Each wrist axis of a painting robot is driven by a long tube inside the forearm. This part joins the tube to its gearbox and runs in the bearing between them. Heights count along the shaft from the bearing's gearbox-side face.

- Bearing: 15 mm bore, from 0 to 11 mm. It must be held along the shaft.
- Gearbox: a hollow output with an involute spline to JIS D 2001, 14 × 26 × 0.5, from −37 to −12 mm. It slides on.
- Tube: begins at 11 mm. Its bore is 14.98 mm for the first 22 mm, and then has the same spline up to 54 mm. This joint is permanent and must run true.
- Torque up to 62 N m, reversing; up to 375 rpm.
- Dry, closed space.
- 1,200 a year.

The bearing and the tube's smooth bore are nearly the same size, so one ground journal of 15.01 mm serves both. It fits the bearing closely and is about 0.03 mm tight in the tube, which centres the joint. The splines then carry only torque. Retaining compound in the tube's spline fills its 0.02 mm of play, so that the reversing torque doesn't work the joint loose. The tube's end holds the bearing on one side, and a circlip groove at 0 holds it on the other.

Both ends have hobbed splines. The full teeth are about 22 mm long in the gearbox and 18 mm in the tube. Necks of 12.4 mm let the hob run out beside the journal, and they are the weakest section: 16 × 62,000 / (π × 12.4³) = 166 MPa in shear. That asks for a strong steel, so the stub is quenched and tempered 42CrMo4.

It is turned from bar, 89 mm long, then hobbed. Grinding the journal and the spline tips comes last. A sharp edge on the journal at 25 mm, 0.03 mm larger than the tube's bore, would shave that bore as it is pressed in. So the journal ends there in a lead-in, 1 mm long at 15 degrees, which starts 0.5 mm smaller than the bore and leaves 13 mm of tight fit.

CAD program (CadQuery, mm):

```python
"""Drive stub."""

import math
import cadquery as cq

EDGE = 0.5  # chamfer on the stub's two ends
SEAT = 0.005  # on the radius of a bearing journal, k5
PRESSURE_ANGLE = 20
BACKLASH = 0.02  # of the spline's mesh


def neck(r, start, end, corner=1.5):
    """A shallow relief with round corners, in which a hob runs out."""
    return (
        cq.Workplane("XZ")
        .pushPoints([(r + corner, (start + end) / 2)])
        .slot2D(end - start, 2 * corner, 90)
        .revolve(360, (0, 0, 0), (0, 1, 0))
    )


def cos(angle):
    return math.cos(math.radians(angle))


def sin(angle):
    return math.sin(math.radians(angle))


def tan(angle):
    return math.tan(math.radians(angle))


def polar(r, angle):
    return r * cos(angle), r * sin(angle)


def half_tooth(module, teeth, r, backlash, shift=0):
    """Half the angle that an involute tooth takes up at radius r, in degrees."""
    pitch = module * teeth / 2
    roll = math.acos(min(1, pitch * cos(PRESSURE_ANGLE) / r))
    at_pitch = (module * (math.pi / 2 + 2 * shift * tan(PRESSURE_ANGLE)) - backlash / 2) / (2 * pitch)
    return math.degrees(at_pitch + tan(PRESSURE_ANGLE) - math.radians(PRESSURE_ANGLE) - math.tan(roll) + roll)


def tooth_spaces(module, teeth, start, end, backlash, shift=0):
    """The spaces between spur teeth from start to end; one tooth points along +x."""
    radii = [module * (teeth / 2 + shift + k) for k in (-1.25, -0.85, -0.45, 0, 0.55, 1.1)]
    angles = [half_tooth(module, teeth, r, backlash, shift) for r in radii]
    flank = [polar(r, angle) for r, angle in zip(radii, angles)]
    other = [polar(r, 360 / teeth - angle) for r, angle in zip(radii, angles)]
    gap = (
        cq.Workplane("XY", origin=(0, 0, start))
        .spline(flank)
        .lineTo(*other[-1])
        .spline(other[-2::-1], includeCurrent=True)
        .close()
        .extrude(end - start)
        .val()
    )
    return cq.Workplane("XY").polarArray(0, 0, 360, teeth).eachpoint(lambda at: gap.moved(at))


B6202 = (15, 35, 11)  # bore, outside, width
SPLINE_MODULE, SPLINE_TEETH, SPLINE_SHIFT = 0.5, 26, 0.8
SPLINE_TIP = 6.95
NECK_R, NECK_LENGTH, NECK_CORNER = 6.2, 10, 1.5
TUBE_SOCKET, TUBE_LAND = 42, 14
JOURNAL, SHANK = B6202[2] + TUBE_LAND, B6202[2] + TUBE_SOCKET
STUB_END, STUB_SHOULDER = -36, -4
LEAD, SLOPE = 1, 15  # length and angle of the journal's lead-in
STUB_SECTION = [
    (0, STUB_END),
    (SPLINE_TIP, STUB_END),
    (SPLINE_TIP, STUB_SHOULDER),
    (7.5 + SEAT, STUB_SHOULDER),
    (7.5 + SEAT, JOURNAL - LEAD),
    (7.5 + SEAT - LEAD * tan(SLOPE), JOURNAL),  # so that the journal doesn't shave the tube's bore
    (SPLINE_TIP, JOURNAL),
    (SPLINE_TIP, SHANK),
    (0, SHANK),
]
STUB_GROOVE = [(7.15, -1.1), (8, -1.1), (8, 0), (7.15, 0)]  # DIN 471, 15 x 1


def splined_end(shoulder, tip):
    """The neck and the tooth spaces of a shaft's end."""
    way = math.copysign(1, tip - shoulder)
    low, high = sorted((shoulder, shoulder + way * NECK_LENGTH))
    start, end = sorted((shoulder + way * (NECK_LENGTH - NECK_CORNER), tip))
    return (
        neck(NECK_R, low, high, NECK_CORNER),
        tooth_spaces(SPLINE_MODULE, SPLINE_TEETH, start, end, BACKLASH, SPLINE_SHIFT),
    )


stub = (
    cq.Workplane("XZ")
    .polyline(STUB_SECTION)
    .close()
    .revolve(360, (0, 0, 0), (0, 1, 0))
    .faces("<Z or >Z")
    .edges()
    .chamfer(EDGE)
)
groove = cq.Workplane("XZ").polyline(STUB_GROOVE).close().revolve(360, (0, 0, 0), (0, 1, 0))
stub = stub.cut(groove)
for shoulder, tip in ((STUB_SHOULDER, STUB_END), (JOURNAL, SHANK)):
    relief, spaces = splined_end(shoulder, tip)
    stub = stub.cut(relief).cut(spaces)

result = stub
```
